Eight posts hold the two lower plates of a floor-cleaning robot 72 mm apart, in damp air close to a wet floor; 16,000 are needed a year, and one pattern should serve all eight places. Measured from the lower plate's top face, each post takes an M5 x 12 screw through a 4 mm plate at either end; four posts also clamp a 4 mm side plate, tapped M4, against a face 6 mm from the post's axis, with M4 x 16 screws at heights 24 and 48, and two hold a skirt on a face 6 mm from the axis, at right angles to those screws, with an M4 screw at height 36. Set down on one edge, the loaded robot can put 340 N on a single post.

Both side faces must lie 6 mm from the axis, so 12 mm square bar gives them without milling. It is sawn to 72 mm, then drilled and tapped in a jig. Mild steel is ample: at a 4.5 mm cross hole, 12 × 7.5 = 90 mm² remain, and 340 N make 3.8 MPa.

The M4 x 16 screws pass through 12 mm of post and fill the 4 mm side plate, so those two holes are plain. The skirt's hole is tapped M4 right through. All three are in every post, which keeps it to one pattern. They lie symmetrically about the middle, so a post fits either end up.

The end threads are 11 mm deep for 8 mm of screw. Their drillings end about 15 mm in, well short of the first cross hole. Zinc plating protects against the damp.

CAD program (CadQuery, mm):

```python
"""Lower post."""

import cadquery as cq

PLATE = 4
BASE_Z = 34
DECK_Z = 110
BASE_TOP = BASE_Z + PLATE
POST = 12
GUIDE_SCREW_Z, SKIRT_SCREW_Z = (62, 86), 74

END_TAP = (5, 11, 14)  # thread, its depth, drilled depth


def tap_tool(d, depth, drilled):
    """A blind tapped hole, downward from z = 0."""
    core = {3: 2.5, 4: 3.3, 5: 4.2, 8: 6.8}[d]
    return (
        cq.Workplane("XZ")
        .polyline([
            (0, 0),
            (d / 2, 0),
            (d / 2, -depth),
            (core / 2, -depth),
            (core / 2, -drilled),
            (0, -drilled - 0.3 * core),
        ])
        .close()
        .revolve(360, (0, 0, 0), (0, 1, 0))
    )


length = DECK_Z - BASE_TOP
cross_holes = [z - BASE_TOP for z in GUIDE_SCREW_Z]
cross_thread = SKIRT_SCREW_Z - BASE_TOP

end_tap = tap_tool(*END_TAP)
guide_holes = (
    cq.Workplane("YZ")
    .pushPoints([(0, z) for z in cross_holes])
    .circle(4.5 / 2)
    .extrude(POST, both=True)
)
skirt_hole = cq.Workplane("XZ").center(0, cross_thread).circle(4 / 2).extrude(POST, both=True)  # M4

bar = (
    cq.Workplane("XY")
    .box(POST, POST, length, centered=(True, True, False))
    .cut(end_tap.translate((0, 0, length)))
    .cut(end_tap.mirror("XY"))
    .cut(guide_holes)
    .cut(skirt_hole)
)

result = bar
```
